Three proximity switches watch a robot track's carriage: two for overtravel and one for home. Each sits on a folded bracket of 4 mm sheet, 100 mm long, that is fixed to the inner face of a beam by two M6 × 12 screws, 50 mm apart. The bracket has slots along the track, so the trip point can be set. We need the mounting between beam and bracket. The beam is a closed tube with an 8 mm wall, and nobody may drill into it. The load is a switch and its cable, plus the odd knock from a boot. It is welded on before the frame is painted. 120 a year.

Coolant must stay out of the beam, so the threads need steel of their own. A piece of S235 flat bar, 10 × 100 × 50 mm, is drilled and tapped in a jig, then welded to the beam.

An M6 × 12 screw through the 4 mm bracket goes 8 mm into the pad. With 10 mm there, it tightens before it can touch the beam's wall.

The pad is as long as the bracket, which keeps the bracket's foot backed along its length. The two M6 holes lie on its centre line, 25 mm either side of the middle. Adjustment stays in the bracket's slots, so the pad itself only has to be welded in roughly the right place.

The model, in build123d:

```python
"""Switch pad."""

from collections import namedtuple
from build123d import *

SWITCH_PAD = (10, 100, 50)
SWITCH_SCREW_PITCH = 50
RIGHT = (1, 0, 0)
THREAD_PITCH = {3: 0.5, 4: 0.7, 5: 0.8, 6: 1, 8: 1.25, 10: 1.5, 12: 1.75, 16: 2, 20: 2.5, 24: 3}


def row(count, pitch, middle=0):
    return [middle + (k - (count - 1) / 2) * pitch for k in range(count)]


def block(x, y, z, radius=0, along=Axis.Z):
    """A box between the given pairs, with the edges along one axis rounded."""
    with BuildPart() as box:
        with Locations((sum(x) / 2, sum(y) / 2, sum(z) / 2)):
            Box(abs(x[1] - x[0]), abs(y[1] - y[0]), abs(z[1] - z[0]))
        if radius:
            fillet(box.edges().filter_by(along) if along else box.edges(), radius)
    return box.part


def rod(start, way, d, length):
    return Solid.make_cylinder(d / 2, length, Plane(origin=start, z_dir=way))


def across(size):
    return -size / 2, size / 2


Bore = namedtuple("Bore", "at way d depth kind blind", defaults=("drill", False))


def drilled(hole):
    """Diameter and depth that the drill leaves."""
    if hole.kind == "tap":
        return round(hole.d - THREAD_PITCH[hole.d] + 0.01, 1), hole.depth + 3 * THREAD_PITCH[hole.d] * hole.blind
    if hole.kind == "ream":
        return round(hole.d) - (0.2 if hole.d < 13 else 0.5), hole.depth + 0.5 * hole.blind
    return hole.d, hole.depth


def bores(holes):
    """What a list of holes takes away."""
    cuts = []
    for hole in holes:
        cut = rod(hole.at, hole.way, hole.d, hole.depth)
        if hole.blind:
            d, depth = drilled(hole)
            point = Solid.make_cone(d / 2, 0, 0.3 * d, Plane(origin=Vector(hole.at) + Vector(hole.way) * depth, z_dir=hole.way))
            cut = cut.fuse(rod(hole.at, hole.way, d, depth), point)
        cuts.append(cut)
    return cuts


SWITCH_PAD_HOLES = [Bore((-SWITCH_PAD[0], y, 0), RIGHT, 6, SWITCH_PAD[0], "tap") for y in row(2, SWITCH_SCREW_PITCH)]

with BuildPart() as pad:
    add(block((-SWITCH_PAD[0], 0), across(SWITCH_PAD[1]), across(SWITCH_PAD[2])))
    add(bores(SWITCH_PAD_HOLES), mode=Mode.SUBTRACT)

result = pad.part
```
